- See-through hood on a pool robot's shell. Water flows up inside it, round a sealed pump pod, to a swivelling head on top.
- Datum: the underside of the shell's deck, on the pump's axis.
- Shell opening: twelve 49.6 mm arcs on a 92.5 mm radius, joined by a 99 mm radius. A plate clamps the hood from below, 2 mm under the deck.
- Head's collar: sits at height 36. Its basin, radius 67, hangs 3.5 mm in. Six 6 mm posts on a 72 mm radius end at height 14.5.
- Pod: 0.73 kg, hangs by six ears at height 12, under the posts.
- The three must fit together one way only.
- Loads: 100 N upward if somebody lifts the full robot by its head; 5 kPa of suction when the filter is blocked.
- 50,000 a year; sun and chlorinated water.

It must be clear and stand a pull of 100 N, so it is moulded in PC, 2 mm thick, in a polished tool. The grade must be UV-stabilised, as plain PC yellows and turns brittle in the sun. Twelve rounded lobes rise from the shell's scalloped opening to a neck of 74 mm radius; their curvature stiffens the thin wall against suction.

A flange, 2.5 mm wide and 2 mm thick, lies under the deck, so lifting by the head pulls it against the shell and not out of it.

Six sockets in the neck take the collar's posts with 0.15 mm of play all round. Each has a 2.5 mm floor (1 mm over the key's seat under one of them) with a 3.2 mm hole, so one screw from below clamps pod, hood and collar together. The sockets straddle the wall and are drafted one way inside it and the other way outside, so they need no slides.

Six-fold parts could be turned wrongly. A notch in the rim, a shallow seat under one socket and a notch in the flange each take a key.

The part in CadQuery (millimetres):

```python
"""Dome. Its origin is on the pump's axis at the floor under the robot; the underside of the shell's deck lies at Z = 117."""

import math
import cadquery as cq

DRAFT = 1
WALL = 3  # the shell's deck
THIN = 2  # clear pieces and small mouldings
PLAY = 0.3  # between mouldings that move or slip together
CLEAR_D = 3.2
KEY_W, KEY_H, KEY_D = 3, 1.5, 5
DOME_KEY_ANGLE = 15
COLLAR_KEY_ANGLE = 30
DECK_Z = 120
LOBES, LOBE_PITCH_R = 12, 92.5
LOBE_W, LOBE_R, LOBE_EDGE, LOBE_CENTRE = 33, 40, 13, (71, 110.5)
FOOT_D, FOOT_Z, FOOT_SLOPE = 49, 122, 32
WEB_R = 98.7
DOME_R, DOME_TOP_Z = 74, 153
SKIRT_R, SKIRT_Z = 80, (130, 134)
DOME_FLANGE = 2.5  # under the shell
POSTS, POST_R, POST_D, SOCKET_D = 6, 72, 6, 9.4
SOCKET_Z = 129
PLATE_T = 2.5
DECK_UNDER_Z = DECK_Z - WALL
PLATE_TOP_Z = DECK_UNDER_Z - THIN
LOBE_ANGLES = [(i + 0.5) * 360 / LOBES for i in range(LOBES)]
POST_ANGLES = [i * 360 / POSTS for i in range(POSTS)]


def tan(degrees):
    return math.tan(math.radians(degrees))


def around(part, angles):
    """Copies of the part, turned about Z by each of the angles."""
    return cq.Workplane("XY").newObject(
        [part.val().moved(cq.Location((0, 0, 0), (0, 0, 1), angle)) for angle in angles]
    )


def turned(*corners):
    """The section (radius, height) revolved about Z."""
    return cq.Workplane("XZ").polyline(corners).close().revolve(360, (0, 0, 0), (0, 1, 0))


def rod(diameter, root, tip, draft=0):
    """A round boss or hole with that diameter at its tip, and wider by the draft at its root."""
    return turned((0, root), (diameter / 2 + abs(tip - root) * tan(draft), root), (diameter / 2, tip), (0, tip))


def flower(foot_d, web_r):
    """The plan of the dome's twelve feet and the web between them."""
    return (
        cq.Sketch()
        .circle(web_r)
        .parray(LOBE_PITCH_R, 180 / LOBES, 360, LOBES)
        .circle(foot_d / 2)
        .reset()
        .clean()
    )


def dome_body(inset):
    """The dome as a solid; with inset, what lies that far inside its skin, open at both ends."""
    base, top = (PLATE_TOP_Z - 20, DOME_TOP_Z + 1) if inset else (PLATE_TOP_Z, DOME_TOP_Z)
    half, foot_r, foot_z = LOBE_W / 2 - inset, FOOT_D / 2 - inset, FOOT_Z - inset * 0.55
    section = (
        cq.Sketch()
        .polygon([
            (8, -half - 0.4),
            (LOBE_R - inset, 0.7 - half),
            (LOBE_R - inset, half - 0.7),
            (8, half + 0.4),
            (8, -half - 0.4),
        ])
        .vertices(">X")
        .fillet(LOBE_EDGE - inset)
        .reset()
    )
    hood = (
        cq.Workplane("XY")
        .placeSketch(section)
        .revolve(86, (0, 0, 0), (0, -1, 0))
        .rotate((0, 0, 0), (0, 1, 0), -14 + 2 * inset)
        .translate((LOBE_CENTRE[0], 0, LOBE_CENTRE[1]))
    )
    above = cq.Workplane("XY", origin=(0, 0, DECK_UNDER_Z + 1 - inset)).box(400, 400, 100, centered=(True, True, False))
    foot_top = foot_z + (foot_r - 8) * tan(FOOT_SLOPE)
    foot = turned(
        (0, base),
        (foot_r + (foot_z - base) * tan(DRAFT) - 0.1, base),
        (foot_r - 0.1, foot_z),
        (8, foot_top),
        (0, foot_top),
    ).translate((LOBE_PITCH_R, 0, 0))
    lobe = hood.intersect(above).union(foot)
    body = turned(
        (0, base),
        (WEB_R - inset + (DECK_Z - base) * tan(DRAFT) - 0.1, base),
        (WEB_R - inset - 0.1, DECK_Z + 0.3 - inset),
        (SKIRT_R - inset + 0.2, DECK_Z + 0.3 - inset),
        (SKIRT_R - inset, SKIRT_Z[0] - inset / 2),
        (DOME_R - inset + 0.4, SKIRT_Z[1] - inset / 2),
        (DOME_R - inset, top),
        (0, top),
    )
    return body.union(around(lobe, LOBE_ANGLES))


def collar_key(grow=0):
    """The collar's tab; with grow, its notch in the dome's rim."""
    depth = THIN + grow
    widen = 2 * depth * tan(DRAFT)
    return (
        cq.Workplane("XY", origin=(DOME_R - THIN / 2, 0, DOME_TOP_Z))
        .rect(THIN + 1 + 2 * grow + widen - 0.0 - 0.0 if False else THIN + 1 + 2 * grow + widen, KEY_W - PLAY + grow + widen)
        .extrude(-depth, taper=DRAFT)
        .rotate((0, 0, 0), (0, 0, 1), COLLAR_KEY_ANGLE)
    )


floor, mid_wall = SOCKET_Z + PLATE_T, rod(2 * DOME_R - THIN, SOCKET_Z - 1, DOME_TOP_Z + 1)
flange = (
    cq.Workplane("XY", origin=(0, 0, PLATE_TOP_Z))
    .placeSketch(flower(FOOT_D + 2 * DOME_FLANGE, WEB_R + DOME_FLANGE))
    .extrude(DECK_UNDER_Z - PLATE_TOP_Z)
)
dome = dome_body(0).union(flange).cut(dome_body(THIN))

# sockets for the collar's posts, drafted one way inside the wall and the other way outside it
inner = rod(SOCKET_D - 0.4, DOME_TOP_Z, SOCKET_Z, 0.5).translate((POST_R, 0, 0)).intersect(mid_wall)
outer = rod(SOCKET_D - 0.2, SOCKET_Z, DOME_TOP_Z, 0.5).translate((POST_R, 0, 0)).cut(mid_wall)
dome = dome.union(around(inner, POST_ANGLES)).union(around(outer, POST_ANGLES))
bore = rod(POST_D + PLAY, DOME_TOP_Z, floor, 0.5).translate((POST_R, 0, 0))
screw_hole = rod(CLEAR_D, SOCKET_Z, floor).translate((POST_R, 0, 0))
dome = dome.cut(around(bore, POST_ANGLES)).cut(around(screw_hole, POST_ANGLES))

# seats for the keys of collar, pod and shell
dome = dome.cut(collar_key(PLAY))
dome = dome.cut(rod(KEY_D + 0.2, SOCKET_Z, SOCKET_Z + KEY_H).translate((POST_R, 0, 0)))
shell_key = (
    cq.Workplane("XY", origin=(LOBE_PITCH_R + FOOT_D / 2 + PLAY + 3, 0, PLATE_TOP_Z))
    .rect(6, KEY_W)
    .extrude(DECK_UNDER_Z - PLATE_TOP_Z)
    .rotate((0, 0, 0), (0, 0, 1), DOME_KEY_ANGLE)
)
dome = dome.cut(shell_key)

result = dome
```
